- Two round cables, 6 mm each, run side by side in a duct under a robot's arm. They must not slide or rattle as the arm accelerates.
- Duct: 26 mm wide and 10 mm deep, open downward and closed by a flat metal cover.
- Datum: the duct's middle at the cover's face. Cable centres are 5 mm above it and 5 mm to either side.
- At each holding point a cross slot is cut to the duct's full depth: 6 mm wide, 36 mm long, with round ends.
- The cables have their plugs on before they are laid into the duct from below.
- Some warmth from a motor nearby, traces of grease.
- Two per robot, 300 a year.

Plugged cables can't be threaded through holes, so the cleat has two notches that open toward the cover: it goes into its slot first, and the cables are pressed up into it. NBR grips the sheaths without cutting them and stands grease. It is a flat shape, cut by laser from 6 mm sheet that fills the slot's width, and needs no tool of its own.

Each notch is 5.4 mm wide for a 6 mm cable and ends in a round seat at the cable's centre height. The 0.6 mm squeeze holds the cable against sliding. The cleat is 10.6 mm high in a 10 mm deep slot, so the cover presses it tight and no screw is needed. At 30 mm it is 4 mm wider than the duct; its ends stand in the cross slot and can't be dragged along. Between the notches 4.6 mm of rubber keeps the cables apart.

The part in build123d (millimetres):

```python
"""Lead cleat."""

from build123d import *

def pairs(xs, y):
    """Places on both sides of the middle plane."""
    return [(x, side * y) for x in xs for side in (-1, 1)]


DUCT_DEPTH = 10
DUCT_LEADS = pairs((5,), 5)
CLEAT_W = 30
CLEAT_T = 6
CLEAT_SQUEEZE = 0.6


def slab(sketch, z0, z1, mode=Mode.ADD):
    extrude(Pos(0, 0, min(z0, z1)) * sketch, abs(z1 - z0), dir=(0, 0, 1), mode=mode)


def oblong(x0, x1, w, r=0.0, y=0.0):
    with BuildSketch() as s:
        with Locations(((x0 + x1) / 2, y)):
            RectangleRounded(x1 - x0, w, r) if r else Rectangle(x1 - x0, w)
    return s.sketch


def centred(size, r=0.0, x=0.0, y=0.0):
    return oblong(x - size[0] / 2, x + size[0] / 2, size[1], r, y)


def cleat_outline():
    """Across the duct, y up from the cover: the cover squeezes it into its slot, and each notch grips a lead."""
    notch = LEAD_D - CLEAT_SQUEEZE
    with BuildSketch() as s:
        add(centred((CLEAT_W, DUCT_DEPTH + CLEAT_SQUEEZE), y=DUCT_DEPTH / 2))
        for z, y in DUCT_LEADS:
            with Locations((y, 0)):
                SlotCenterToCenter(2 * z, notch, rotation=90, mode=Mode.SUBTRACT)
    return s.sketch


LEAD_D = 6

with BuildPart() as p:
    slab(cleat_outline(), 0, CLEAT_T)

result = p.part
```
